Structural floor of an eight-rotor survey drone. Positions in mm from its centre, x forward.
- Eight arms, at 22.5° and every 45°. Each has a foot at radius 125 with M3 screws 23.5 to either side, and one at radius 215 with M3 screws 16 left and 17.5 right (facing outward) and a 3 mm dowel between them.
- Leg sockets below at (±180, ±133.5), four M3 each on 29 x 22.
- Deck spacers: M3 at radius 200 on both axes.
- Battery posts: M3 at x -174, -96, -44 and 34, y ±108.
- Recorder: M3 at x 111 and 151, y ±14.
- A power board, 170 across its plugs, passes down through the middle. Its 186 square cover screws to pressed-in nuts at (±82, ±82), which need 4.2 holes.
- Cable grommets, 16 mm, at (184, 0) and (-118, -118).
- Landing: 230 N up at one leg, with 33 N m about y.
- Keep it light. 50 a year.

The landing moment governs. Across the 29 mm screw pitch, 33 N m pulls two of a socket's screws with about 570 N each. I estimate 290 MPa in the sheet around them, still to be load-tested. That calls for 7075-T6, 3 mm thick, which bears about 500 MPa. It is milled from sheet, which suits 50 a year and holds the dowel and nut holes to size. A laser would leave fine cracks along the edges in this alloy, also round the screw holes, where the stress is highest.

The outline is an octagon 440 mm across flats. The outer socket screws would fall outside it, so a 406 x 313 mm rectangle adds an ear at each leg.

Windows between the arms save weight and leave ribs at least 18 mm wide under them. In front, a 44 mm tongue stays in the window to carry the recorder's outer screws and a grommet.

The central opening is 180 mm square, so the board clears it by 5 mm a side. Its corners have a 45 mm radius, which leaves about 5 mm of metal beside each nut's hole. Screw holes are 3.4 mm; the dowels get 3.1 mm, so that they locate the arms.

CAD program (build123d, mm):

```python
"""Lower plate."""

from math import cos, radians, sin, tan
from build123d import *

ROTORS = 8
FIRST_ARM = 22.5
M3_FREE = 3.4
LOWER_PLATE = 3
HUB_FLATS = 440
HUB_CORNER = 40
HUB_FLOOR = 606
BELLY = HUB_FLOOR - LOWER_PLATE
EAR_REACH, EAR_CORNER = 23, 12
SPACER_CIRCLE = 400
CLAMP_STATIONS = (125, 215)
CLAMP_SCREWS = (16, -17.5)
FOOT_SCREWS = (23.5, -23.5)
DOWEL_FREE = 3.1
SIDE_WINDOW, EAR_WINDOW, RIB, WINDOW_CORNER, WINDOW_NOTCH, TONGUE = (135, 193), (135, 172), 18, 6, (40, 101), 44  # in the lower plate, between the arms: from and to what radius
ROUND_WINDOW, ROUND_WINDOW_R, ROUND_WINDOW_SIDE = 36, 160, 36
HATCH_OPENING = 180
OPENING_CORNER = 45
HATCH_SCREWS = 164
CLINCH_HOLE = 4.2
GROMMET = (16, 12)
FLOOR_GROMMETS = [(184, 0), (-118, -118)]  # for the computer's leads, and those that go down a leg
TRACK, LEG_X, SPLAY = 690, 180, 20
FOOT_D = 44
SKID_Z = FOOT_D / 2
LEG_RUN = (BELLY - SKID_Z) / cos(radians(SPLAY))
LEG_TOP_Y = TRACK / 2 - LEG_RUN * sin(radians(SPLAY))
SOCKET_SCREWS = (29, 22)
PACK_X = -70
TRAY_POST_Y = 108
TRAY_POST_X = (-104, -26, 26, 104)
COMPUTER_X = 131
COMPUTER_FEET = (40, 28)
ADD, CUT = Mode.ADD, Mode.SUBTRACT
UPWARD = (Align.CENTER, Align.CENTER, Align.MIN)


def polar(r, angle):
    return r * cos(radians(angle)), r * sin(radians(angle))


def corners(size, at=(0, 0)):
    return [(at[0] + i * size[0] / 2, at[1] + j * size[1] / 2) for i in (-1, 1) for j in (-1, 1)]


def beside(r, side, angle):
    """The point r out along a bearing and side to the left of it."""
    (x, y), (u, v) = polar(r, angle), polar(side, angle + 90)
    return x + u, y + v


ARM_BEARINGS = [FIRST_ARM + k * 360 / ROTORS for k in range(ROTORS)]
INNER, OUTER = CLAMP_STATIONS
FLOOR_CLAMP_HOLES, DECK_CLAMP_HOLES = [[beside(r, side, a) for a in ARM_BEARINGS for r, sides in zip(CLAMP_STATIONS, halves) for side in sides]
                                       for halves in ((FOOT_SCREWS, CLAMP_SCREWS), (CLAMP_SCREWS, FOOT_SCREWS))]
DOWEL_HOLES = [polar(OUTER, a) for a in ARM_BEARINGS]
SPACER_HOLES = [polar(SPACER_CIRCLE / 2, 90 * k) for k in range(4)]
HATCH_HOLES = corners((HATCH_SCREWS, HATCH_SCREWS))
COMPUTER_HOLES = corners(COMPUTER_FEET, (COMPUTER_X, 0))
LEG_TOPS = corners((2 * LEG_X, 2 * LEG_TOP_Y))
SOCKET_HOLES = [p for top in LEG_TOPS for p in corners(SOCKET_SCREWS, top)]
TRAY_HOLES = [(PACK_X + x, s * TRAY_POST_Y) for s in (-1, 1) for x in TRAY_POST_X]


def disc(d, z0, z1, at=((0, 0),), mode=ADD, on=Plane.XY):
    """A round boss, or with CUT a hole, at each point of a plane."""
    with Locations(*[on.location * Pos(x, y, z0) for x, y in at]):
        Cylinder(d / 2, z1 - z0, align=UPWARD, mode=mode)


def octagon(flats, corner, turn=0):
    """Unturned, its flats face the arms."""
    with BuildSketch() as outline:
        RegularPolygon(flats / 2, ROTORS, major_radius=False, rotation=turn)
        fillet(outline.vertices(), corner)
    return outline.sketch


def window(span, notch=None, tongue=0):
    """An opening between the two arms that flank +x. A notch draws it in between the inner clamps; a tongue is left standing along its middle."""
    half = lambda r: r * tan(radians(FIRST_ARM)) - RIB / 2 / cos(radians(FIRST_ARM))
    with BuildSketch() as outline:
        Polygon(*[(r, s * half(r)) for r, s in ((span[0], -1), (span[1], -1), (span[1], 1), (span[0], 1))], align=None)
        if notch:
            with Locations((notch[1], 0)):
                Rectangle(span[1] - notch[1], notch[0], align=(Align.MIN, Align.CENTER))
        if tongue:
            Rectangle(HUB_FLATS, tongue, mode=CUT)
        fillet(outline.vertices(), WINDOW_CORNER)
    return outline.sketch


windows = [window(SIDE_WINDOW, tongue=TONGUE), *[Rot(Z=a) * window(SIDE_WINDOW, WINDOW_NOTCH) for a in (90, 180, 270)], *[Rot(Z=a) * window(EAR_WINDOW) for a in (45, -45)]]
with BuildPart() as plate:
    with BuildSketch() as outline:
        add(octagon(HUB_FLATS, HUB_CORNER, FIRST_ARM))
        ears = 2 * (LEG_X + EAR_REACH), 2 * (LEG_TOP_Y + EAR_REACH)
        Rectangle(*ears)
        fillet([v for v in outline.vertices() if min(abs(2 * abs(v.X) - ears[0]), abs(2 * abs(v.Y) - ears[1])) < 0.01], EAR_CORNER)
        RectangleRounded(HATCH_OPENING, HATCH_OPENING, OPENING_CORNER, mode=CUT)
        add(windows, mode=CUT)
    extrude(amount=LOWER_PLATE)
    disc(ROUND_WINDOW, 0, LOWER_PLATE, [beside(ROUND_WINDOW_R, s * ROUND_WINDOW_SIDE, a) for a in (135, 225) for s in (-1, 1)], CUT)
    disc(M3_FREE, 0, LOWER_PLATE, FLOOR_CLAMP_HOLES + SPACER_HOLES + SOCKET_HOLES + TRAY_HOLES + COMPUTER_HOLES, CUT)
    disc(DOWEL_FREE, 0, LOWER_PLATE, DOWEL_HOLES, CUT)
    disc(CLINCH_HOLE, 0, LOWER_PLATE, HATCH_HOLES, CUT)
    disc(GROMMET[0], 0, LOWER_PLATE, FLOOR_GROMMETS, CUT)

result = plate.part
```
